We need the bottom panel of a small music box, 100,000 a year. It closes the case and carries the movement.

Datum: the panel's centre, x to the right, y to the rear.

- **Walls:** four 4 mm plywood walls stand round it. Their outer faces make a 64 x 52 mm rectangle, and their lower edges rest on the table with this panel's underside. The joint is yours to lay out; the walls will be cut to suit.
- **Movement:** it sits on top and is held by three 2 x 10 mm countersunk screws from below, at (−16.5, −13.5), (−16.5, 15) and (23, 7). Heads are 4 mm across, 90 degrees. Each screw needs 6 mm of thread above the panel, and no head may touch the table.
- **Load:** a 20 N push on the crank, up to 31 mm to the right of the last screw.

Indoor use.

The panel has to lock four walls square and hold three screws, so it is 4 mm plywood, laser cut like the walls, with glued tabs on every side.

The body is 56 x 44 mm, the space between the walls. Four tabs at the front, four at the rear and three at each side run out 4 mm, flush with the walls' outer faces. Each tab is 9.4 mm wide at 13 mm pitch, which leaves 3.6 mm between tabs for the wall to reach the table.

The screw holes are 2.4 mm, clear of the 2 mm screws. Their 90 degree countersinks open to 4.4 mm at the underside, so a 4 mm head sits 0.2 mm below the surface. A 10 mm screw then reaches 6.2 mm above the panel. The countersinks are cut in a jig after the laser.

CAD program (FreeCAD, mm):

```python
"""Floor."""

import FreeCAD as App
import Part
from FreeCAD import Vector

PLY = 4
WIDTH = 64
DEPTH = 52
TAB, TAB_PITCH, TABS = 9.4, 13, 4
SIDE_TABS = 3
MOUNTS = [(-16.5, -13.5), (-16.5, 15), (23, 7)]  # floor screws
MOUNT_HOLE = 2.4
MOUNT_SINK = 4.4


def plate(width, depth, x=0, y=0):
    return Part.makeBox(width, depth, PLY, Vector(x - width / 2, y - depth / 2, 0))


floor = plate(WIDTH - 2 * PLY, DEPTH - 2 * PLY)
tabs = [plate(TAB, DEPTH, x=(i - (TABS - 1) / 2) * TAB_PITCH) for i in range(TABS)]
tabs += [
    plate(WIDTH, TAB, y=(i - (SIDE_TABS - 1) / 2) * TAB_PITCH) for i in range(SIDE_TABS)
]
floor = floor.multiFuse(tabs).removeSplitter()

# countersunk from below
for x, y in MOUNTS:
    floor = floor.cut(Part.makeCylinder(MOUNT_HOLE / 2, PLY, Vector(x, y, 0)))
    # 90 degrees: as deep as its radius
    floor = floor.cut(Part.makeCone(MOUNT_SINK / 2, 0, MOUNT_SINK / 2, Vector(x, y, 0)))

result = floor
Part.show(result)
```
